The track frames of a toy tank are built of holed beams, often three side by side, and a child joins them by hand.

- Three elements lie along Z, each 7.8 mm thick on an 8 mm pitch: from −7.9 to −0.1, 0.1 to 7.9 and 8.1 to 15.9.
- Their holes are in line: 4.9 mm across, slightly wider towards the ends, with a recess 6.2 mm across and 0.8 mm deep at both ends.
- Nothing may stand out past the outer faces.
- The middle element must not rattle.
- Leaning on the tank pulls the outer elements apart with 16 N, and with 25 N when the palm is at the deck's edge.
- No tools to fit or remove it.
- 800,000 a year.

Pushing in by hand and holding 25 N pull in opposite directions, so the ends are snaps with uneven slopes. Each end is split into two arms by a 2.0 mm slot. The lips are 5.5 mm across and bend in by 0.3 mm to pass the hole. Their backs rise 0.25 mm over only 0.08 mm, which makes them much harder to pull out than to push in. I expect about 12 N in and 25 to 28 N out. That is little margin over 25 N, so it must be tested.

A 5.8 mm collar, 1.6 mm thick, sits in the two recesses at z = 0 and sets the depth. In the middle element the pin is 4.98 mm across, 0.08 over the hole, and a window through its wall lets it give.

Acetal is springy and slides well on ABS. The pin is moulded lying down with its slots along the pull, and two side cores form the 3.1 mm bore.

The model, in OpenSCAD:

```openscad
// Long pin. For three beams. It is tight in the middle one, where a window lets it give.

$fn = 96;

PITCH = 8;
PLAY = 0.1;  // each side of an element stands back from the grid
STUD_EDGE = 0.2;
DRAFT = 0.6;  // degrees
TAPER = tan(DRAFT);
HOLE_D = 4.9;
RECESS_H = 0.8;
PIN_D = 4.85;
PAD_D = 5;  // a pad on each arm takes up the play
PAD_L = 1.2;
PIN_BORE = 3.1;
PIN_CLUTCH = 0.08;  // the sprung middle of a long pin is so much larger than its hole
COLLAR_D = 5.8;
LIP_D = 5.5;
LIP_W = 2.4;
LIP_LAND = 0.1;
LIP_TIP_D = 4.8;
TIE_LIP = [LIP_D, 0.08];  // short and long pins tie the track units on, so their lips have a steeper back: 12 N in, 28 N out
PIN_SLOT = 2;
PIN_WEB = 1.1;  // the web reaches so far from the collar's middle
eps = 0.01;

// A solid of revolution about Z through corners [diameter, z].
module turned(corners) {
    rotate_extrude()
        polygon([for (c = corners) [c[0] / 2, c[1]]]);
}

// A shank from z = 0, split into two arms. Each has a pad, and a lip (diameter, back ramp) that catches in a counterbore.
module pin_end(reach, lip = TIE_LIP, root = PIN_WEB) {
    tip = reach - PLAY;
    ledge = tip - RECESS_H;
    foot = ledge - PAD_L - STUD_EDGE;
    crest = ledge + lip[1];

    difference() {
        union() {
            turned([[0, 0], [PIN_D, 0], [PIN_D, tip - STUD_EDGE], [PIN_D - 2 * STUD_EDGE, tip], [0, tip]]);
            // pads and lips
            intersection() {
                turned([
                    [0, foot], [PIN_D, foot], [PAD_D, ledge - PAD_L], [PAD_D, ledge],
                    [lip[0], crest], [lip[0], crest + LIP_LAND], [LIP_TIP_D, tip], [0, tip]
                ]);
                cube([2 * lip[0], LIP_W, 2 * reach], center = true);
            }
        }
        translate([-PIN_SLOT / 2, -lip[0], root])
            cube([PIN_SLOT, 2 * lip[0], reach]);
    }
}

// It is narrowest half way along.
module pin_bore(d, z0, z1) {
    turned([
        [0, z0 - eps], [d, z0 - eps], [d, z0],
        [d - TAPER * (z1 - z0), (z0 + z1) / 2],
        [d, z1], [d, z1 + eps], [0, z1 + eps]
    ]);
}

tight = PITCH - 2 * PIN_WEB;

module upper() {
    difference() {
        union() {
            pin_end(2 * PITCH, root = PITCH + PIN_WEB);
            translate([0, 0, PITCH / 2])
                cylinder(d = HOLE_D + PIN_CLUTCH, h = tight, center = true);
        }
        translate([0, 0, PITCH / 2])
            cube([PIN_SLOT, LIP_D, tight], center = true);
    }
}

// A hollow pin of two ends, with its collar at z = 0.
difference() {
    union() {
        upper();
        rotate([180, 0, 0]) pin_end(PITCH);
        cylinder(d = COLLAR_D, h = 2 * RECESS_H, center = true);
    }
    pin_bore(PIN_BORE, -(PITCH - PLAY), 2 * PITCH - PLAY);
}
```
